The RF matching network of a plasma asher sits in this tray under the chamber, in a space 239 mm wide and 98 mm high that opens only to the rear, over a sill 18 mm high. From the middle of the tray's rear lower edge, M4 studs in the cabinet's floor stand 94.5 mm to each side, 9 mm behind and 305 mm in front, and only the rear nuts can be reached; two capacitors lie lengthwise with their axes 62 mm to each side and 38 mm up, and are lowered in with 12 mm terminal bosses pointing rearward, one grounded and the other live at RF with a 20 mm wide strap rising from it. The tray carries the RF's return current to a strap at the grounded terminal, fan air from the rear must remove up to 60 W, and 150 trays a year are needed.

The front nuts are out of reach, so the front feet are forks. With both straps and the rear nuts off, the tray slides back 12 mm, leaves the front studs and lifts out over the sill. The rear feet have closed slots for this travel. All four feet are cut out of the end walls and lie flat with the floor.

The tray is laser-cut from 1.5 mm aluminium and folded. It stays bare, because it conducts the return current. Its walls are 73 mm high and the corners stay open, so nothing needs welding.

Two openings in the rear wall run out at the top, so the capacitors drop in with their terminals in place. The live one is 40 mm wide and leaves 10 mm beside the strap. The strap's end reaches 10 mm below the terminal's axis, where the opening is round, and its corners come within 5.9 mm of the tray. The grounded one is 13 mm wide and just passes its boss.

Seven air slots, 4 x 46 mm, pierce each end wall. They leak little RF, as the wavelength is 22 m.

The part in CadQuery (millimetres):

```python
"""Match tray."""

import cadquery as cq

WIRE_PORT = 25
CLEAR = {2.5: 2.9, 3: 3.4, 3.5: 3.9, 4: 4.5, 5: 5.5, 6: 6.6}
CLINCH = {3: (4.2, 6.3, 1.5), 4: (5.4, 7.9, 2)}  # shank, body, height
BAR_X = 62
MATCH_T, MATCH_W, MATCH_D, MATCH_H = 1.5, 212, 296, 73
TAB_W, TAB_L, TAB_STUD, TAB_NOTCH = 15, 16, 9, (19, 21)  # feet cut out of the tray's end walls
TAB_X = MATCH_W / 2 - 4 - TAB_W / 2
TRAY_SLIDE = 12  # frees the forked front feet from their nuts, so that the box comes out from the rear
CAP_Z = 38
CAP_Y = 16
CAP_L = 100
CAP_ROD = (24, -22)
CAP_FEET = [(14, -5.5), (-14, CAP_L + 5.5)]
COUPLING_Y = CAP_Y + CAP_L + 11
COUPLING_L = 40
MOTOR_Y = COUPLING_Y + COUPLING_L + 7
BULKHEAD_STUDS = [(x, MOTOR_Y + 20) for x in (-92, 92)]
COIL_TAIL = BAR_X - CAP_ROD[0]
PADDER = (COIL_TAIL, CAP_Y + CAP_L + 30)
MATCH_BOARD_Y = MOTOR_Y + 70
MATCH_BOARD_HOLES = (66, 86)
LID_SCREWS = [(y, MATCH_H - 7) for y in (70, MATCH_D - 40)]
MATCH_PORT = (MATCH_BOARD_Y + 16, 34)
RETURN_SCREWS = [(-14, 0), (14, 0)]  # they close the RF's return from the ground strap to the tray
OUTPUT_SCREWS = [(x, z) for x in (-27, 27) for z in (4, 28)]
BASE_STUDS = [(s * TAB_X, y) for y in (MATCH_D + TAB_STUD, -TAB_STUD) for s in (-1, 1)]  # front, rear
CAP_STUDS = [(x - u, CAP_Y + v) for x in (-BAR_X, BAR_X) for u, v in CAP_FEET]


def grid(w, h, u=0, v=0):
    """The corners of a rectangle about (u, v)."""
    return [(u + a * w / 2, v + b * h / 2) for a in (-1, 1) for b in (-1, 1)]


def channel(width, length, t):
    """Sheet bent up along both sides, at an inside radius of its thickness. It runs along y."""
    outside = (
        cq.Workplane("XY")
        .box(width, length, MATCH_H, centered=(True, True, False))
        .edges("|Y and <Z")
        .fillet(2 * t)
    )
    inside = (
        cq.Workplane("XY", origin=(0, 0, t))
        .box(width - 2 * t, length, MATCH_H, centered=(True, True, False))
        .edges("|Y and <Z")
        .fillet(t)
    )
    return outside.cut(inside)


t, half = MATCH_T, MATCH_W / 2
notches = [(s * TAB_X, TAB_NOTCH[1] / 2) for s in (-1, 1)]

floor = cq.Workplane("XY")
rear = cq.Workplane("XZ")
front = cq.Workplane("XZ", origin=(0, MATCH_D, 0))
left = cq.Workplane("YZ", origin=(-half, 0, 0))
right = cq.Workplane("YZ", origin=(half, 0, 0))

sides = channel(MATCH_W, MATCH_D - 4 * t, t).translate((0, MATCH_D / 2, 0))
ends = (
    channel(MATCH_D, MATCH_W - 8, t)
    .rotate((0, 0, 0), (0, 0, 1), 90)
    .translate((0, MATCH_D / 2, 0))
)
feet = (
    cq.Workplane("XY")
    .pushPoints([(s * TAB_X, MATCH_D / 2) for s in (-1, 1)])
    .box(TAB_W, MATCH_D + 2 * TAB_L, t, centered=(True, True, False))
    .edges("|Z")
    .fillet(3)
)

tray = (
    sides.union(ends)
    .copyWorkplane(rear)
    .pushPoints(notches)
    .rect(*TAB_NOTCH)
    .cutBlind(-2 * t)
    .copyWorkplane(front)
    .pushPoints(notches)
    .rect(*TAB_NOTCH)
    .cutBlind(2 * t)
    .union(feet)
)

tray = (
    tray.copyWorkplane(floor)
    .pushPoints([(x, y + TRAY_SLIDE / 2) for x, y in BASE_STUDS])
    .slot2D(TRAY_SLIDE + CLEAR[4], CLEAR[4], 90)
    .cutBlind(t)
)

tray = (
    tray.copyWorkplane(rear)
    .pushPoints([(-BAR_X, MATCH_H)])
    .slot2D(110, 40, 90)
    .cutBlind(-t)  # keeps clear of the RF strap
    .pushPoints([(BAR_X, MATCH_H)])
    .slot2D(2 * (MATCH_H - CAP_Z) + 13, 13, 90)
    .cutBlind(-t)
    .pushPoints([(x, CAP_Z) for x in range(-24, 25, 8)])
    .slot2D(46, 4, 90)
    .cutBlind(-MATCH_D)  # air
    .pushPoints([(x - BAR_X, CAP_Z + z) for x, z in OUTPUT_SCREWS])
    .circle(CLEAR[3] / 2)
    .cutBlind(-t)
    .pushPoints([(x + BAR_X, CAP_Z + z) for x, z in RETURN_SCREWS])
    .circle(CLINCH[4][0] / 2)
    .cutBlind(-t)
)

tray = (
    tray.copyWorkplane(left)
    .pushPoints(LID_SCREWS)
    .circle(CLINCH[3][0] / 2)
    .cutBlind(MATCH_W)
    .copyWorkplane(right)
    .pushPoints([MATCH_PORT])
    .circle(WIRE_PORT / 2)
    .cutBlind(-t)
)

tray = (
    tray.copyWorkplane(floor)
    .pushPoints(CAP_STUDS + BULKHEAD_STUDS + [PADDER])
    .circle(4 / 2)
    .cutBlind(t)
    .pushPoints(grid(*MATCH_BOARD_HOLES, 0, MATCH_BOARD_Y))
    .circle(CLINCH[3][0] / 2)
    .cutBlind(t)
)

result = tray
```
